Sliding block of a syringe pump: it pushes two plungers and carries the nut that grips the drive screw. Datum: its pushing face, with x backward from it, y from the screw's axis (plus is the user's side) and z from the deck.

- Plunger ends meet the face at y ±20, z 28 to 37; 156 N, possibly all on one.
- Two 7.94 mm rods at y ±28.5, z 10, run in four bronze bushes, 11.03 outside and 4.5 long, pressed in flush.
- The screw, 9.525 mm, passes at y 0, z 10.
- The nut is a 14.94 mm cylinder with 0.8 mm chamfers at its ends, lying across, axis at x 12.5, z 10. It slides in from the user's side and is pressed back until its tail stops at y -21; a spring sits behind it.
- Accessories: M4 on both sides at x 7, z 28.

It must clear the deck and leave 100 mm of travel in a 148 mm space. Cleaning is with ethanol. Quantity: 1,000 a year.

Everything here depends on bores that cross at right angles and stay true, so the block is milled from solid 6061-T6, reamed and anodised with the fits masked.

The plungers push well above the rods, up to 33.4 mm from the screw's axis. Bushes at both ends of a 25 mm body are 20.5 mm apart between centres, so 156 N loads each end with 254 N, shared by two rods. A longer body would lower that but eat travel.

The 15 mm nut bore leaves 5 mm of metal at each end, just enough for the 4.5 mm bushes, because the user-side rod crosses this bore. Its floor at y -21 stops the nut and leaves 2 mm to the rear bush's seat. The last 0.5 mm is 14.5 mm wide, since a reamer can't reach the floor; the nut's chamfered tail, 14.34 mm at that step, still goes in.

The screw passes through a 10.5 mm hole without touching. The crown rises to 42.5 mm, so the face still reaches past the centre of a plunger at z 37. The underside runs 0.8 mm above the deck.

The part in OpenSCAD (millimetres):

```openscad
// Pusher.

$fn = 96;
eps = 0.01;

AXIS_H = 10;
ROD_Y = 28.5;
SIDE_TAP = 8;  // depth of the M4 holes for flange brackets
BLOCK_HALF = 36.5;
ARCH_R = 3;
PUSHER_L = 25;
PUSHER_LIFT = 0.8;
STEP_H = 21.5;
UPPER_HALF = 35;
PUSHER_SIDE = 35;
PUSHER_H = 42.5;
PUSHER_TAP = [7, 28];
SCREW_PASS = 10.5;
BUSH_SEAT = 11;
NUT_BORE = 15;
NUT_PILOT = 14.5;
NUT_FLOOR = -21;
M4_DRILL = 3.3;
M4_PITCH = 0.7;

// The room of a hole up along z, flat or with a 118 degree drill point.
module bored(d, depth, point = false) {
    tip = point ? d / 2 / tan(59) : 0;
    rotate_extrude()
        polygon([[0, -eps], [d / 2, -eps], [d / 2, depth], [0, depth + tip]]);
}

// A blind M4 thread, drilled three pitches deeper.
module tapped(depth) {
    bored(4, depth);
    bored(M4_DRILL, depth + 3 * M4_PITCH, point = true);
}

module arch(half, bottom, side, crown) {
    rise = crown - side;
    r = (half * half + rise * rise) / (2 * rise);
    offset(r = ARCH_R) offset(delta = -ARCH_R)
        intersection() {
            translate([-half, bottom]) square([2 * half, crown]);
            translate([0, crown - r]) circle(r, $fn = 360);
        }
}

module pusher_outline() {
    arch(UPPER_HALF, PUSHER_LIFT, PUSHER_SIDE, PUSHER_H);
    translate([-BLOCK_HALF, PUSHER_LIFT])
        square([2 * BLOCK_HALF, STEP_H - PUSHER_LIFT]);
}

module pusher() {
    depth = BLOCK_HALF - NUT_FLOOR;
    difference() {
        rotate([90, 0, 90])
            linear_extrude(PUSHER_L)
                difference() {
                    pusher_outline();
                    for (y = [-ROD_Y, ROD_Y])
                        translate([y, AXIS_H]) circle(d = BUSH_SEAT);
                    translate([0, AXIS_H]) circle(d = SCREW_PASS);
                }
        translate([PUSHER_L / 2, BLOCK_HALF, AXIS_H])
            rotate([90, 0, 0]) {
                bored(NUT_BORE, depth - 0.5);
                bored(NUT_PILOT, depth);
            }
        for (side = [-1, 1])
            translate([PUSHER_TAP[0], side * UPPER_HALF, PUSHER_TAP[1]])
                rotate([side * 90, 0, 0])
                    tapped(SIDE_TAP);
    }
}

pusher();
```
